- Purpose: a straight, true seat for a profile guide rail on top of a welded tube bed.
- Datum: one end of the 2,500 mm module, on the tube's top face.
- Tube: flat for 76 mm across. Module ends are milled faces that must meet without anything between them.
- Rail: 28 mm wide; its underside sits 12 mm up. M8 screws every 80 mm, the first at 50 mm and the last at 2,450 mm, reach 11 mm below the rail.
- The rail must be pushed sideways against an edge to line it up.
- Load: a bearing block pulls up with 26 kN, shared by about two screws, or presses down with 31 kN.
- Welding bends the bed by more than a rail allows.
- Two a track, 20 tracks a year.

A welded tube is neither flat nor thick enough for rail screws, so a bar goes on top and is cut true once the bed is welded. S235 flat bar welds to the tube without fuss.

The finished bar is 50 mm wide, which leaves 13 mm of flat tube on each side for welds, and 15 mm high. A groove 3 mm deep brings the rail to 12 mm. The groove is 28.2 mm wide: the rail drops in with 0.2 mm of play and is pushed against one shoulder.

The 31 M8 threads go right through, so the screws use 11 mm. At 13 kN a screw that is ample.

Each end stops 1 mm short of the module's end, so only the milled faces touch. The hole pattern is symmetrical, and the bar fits either way round.

The part in CadQuery (millimetres):

```python
"""Mid rail seat."""

import cadquery as cq

MODULE = 2500
MODULES = 5
TRACK = MODULE * MODULES
SEAT_W, SEAT_T, SEAT_FLOOR, SEAT_PLAY = 50, 15, 12, 0.2
SEAT_SHORT = 1  # the seats end short of a splice, so that only its milled faces meet
RAIL_W = 28
RAIL_PITCH = 80
RAIL_HOLES, RAILS = 39, 4  # in one length; lengths a side
RAIL_L = RAIL_HOLES * RAIL_PITCH
RAIL_START = (TRACK - RAILS * RAIL_L - RAIL_PITCH) / 2
RAIL_SCREW_Y = [RAIL_START + (k + 0.5) * RAIL_PITCH for k in range(RAILS * RAIL_HOLES)]


def seat_holes(module):
    return [y - module * MODULE for y in RAIL_SCREW_Y if 0 < y - module * MODULE < MODULE]


module = 2

groove = cq.Workplane("XY", origin=(0, 0, SEAT_FLOOR)).box(
    MODULE, RAIL_W + SEAT_PLAY, SEAT_T, centered=(False, True, False)
)

seat = (
    cq.Workplane("XY")
    .moveTo(SEAT_SHORT, 0)
    .box(MODULE - 2 * SEAT_SHORT, SEAT_W, SEAT_T, centered=(False, True, False))
    .cut(groove)
    .pushPoints([(x, 0) for x in seat_holes(module)])
    .circle(8 / 2)
    .cutThruAll()
)

result = seat
```
